A closure is needed between the end of a ceramic insulator and the copper tube that passes through it. There is air outside and ultra-high vacuum inside.

- **Ceramic:** alumina. From a small shoulder, the datum, an 11.2 mm land runs 4.9 mm to the end, whose outer edge has a 0.2 mm chamfer. Metallising adds 0.02 mm a side.
- **Tube:** 6.35 mm, on the same axis, continuing upward. Copper expands about 10 ppm/K more than the ceramic.
- **Room:** up to 18 mm long and 18 mm across; another live lead runs alongside.
- **Current:** 40 A rms at 450 kHz crosses its surface.
- **Loads:** 200 N along the tube toward the ceramic; 100 N sideways from a hand.
- **Heat:** one furnace run at 820 °C with silver-copper filler, then 300 bakes at 450 °C.
- **Quantity:** 1,000 a year.

Copper moves more than ceramic, so the link has to be thin and give way. I draw it from 0.4 mm Kovar strip, which expands nearly like alumina. Turning the same shell from 13 mm bar would make chips of about nine tenths of the metal. Drawing asks for rounded bends, so every corner of the inner surface has a 1.2 mm radius.

The skirt is bored 11.32 mm, for a 0.04 mm gap round the metallised land. Its mouth flares to 13 mm and leaves room for the filler ring. Two 45° shoulders step down to the neck, and the first stops against the ceramic's end.

The neck has 0.06 mm a side round the tube, because the copper closes it by 0.02 in the furnace. Its 3.2 mm of straight length gives 64 mm² of braze, so 200 N means 3.1 MPa.

Bare Kovar would heat badly at this frequency. After forming it gets 20 µm of copper under a nickel flash, kept off the braze lands.

The model, in build123d:

```python
"""End cap. Its skirt, with a flared mouth at z = 0, is brazed round the ceramic, and its neck to the tube."""

from build123d import *

SEAL_GAP = 0.04  # round the ceramic; opens by 0.01
TUBE_GAP = 0.06  # round the copper, which closes it by 0.02
METALLISING = 0.02  # with its nickel, on the seal bands of the ceramic
TUBE_D = 6.35
SEAL_D = 11.2  # the ceramic's land, under the skirt
BAND_L = 4.9  # its end stops the cap
SEAL_R = SEAL_D / 2 + METALLISING + SEAL_GAP
STRIP = 0.4
DRAW_R = 1.2
CAP_L = 12.5  # leaves 3.2 of straight neck on the tube; its end lies under the filler
FLARE_D = 13
STEP_Z = 7.4  # both shoulders slope at 45 degrees
STEP_R = 4.6
NECK_R = TUBE_D / 2 + TUBE_GAP
CAP_INSIDE = [(SEAL_R + 2 * DRAW_R, 0), (SEAL_R, 0),
              (SEAL_R, BAND_L), (STEP_R, BAND_L + SEAL_R - STEP_R),
              (STEP_R, STEP_Z), (NECK_R, STEP_Z + STEP_R - NECK_R), (NECK_R, CAP_L)]
STANDING = (Align.CENTER, Align.CENTER, Align.MIN)


def drawn_shell(inside):
    """A round shell of strip over the given inside line."""
    with BuildPart() as shell:
        with BuildSketch(Plane.XZ):
            with BuildLine():
                FilletPolyline(*inside, radius=DRAW_R)
                offset(amount=STRIP, side=Side.RIGHT)
            make_face()
        revolve(axis=Axis.Z)
    return shell.part


with BuildPart() as cap:
    add(drawn_shell(CAP_INSIDE))
    Cylinder(FLARE_D / 2, CAP_L, align=STANDING, mode=Mode.INTERSECT)

result = cap.part
```
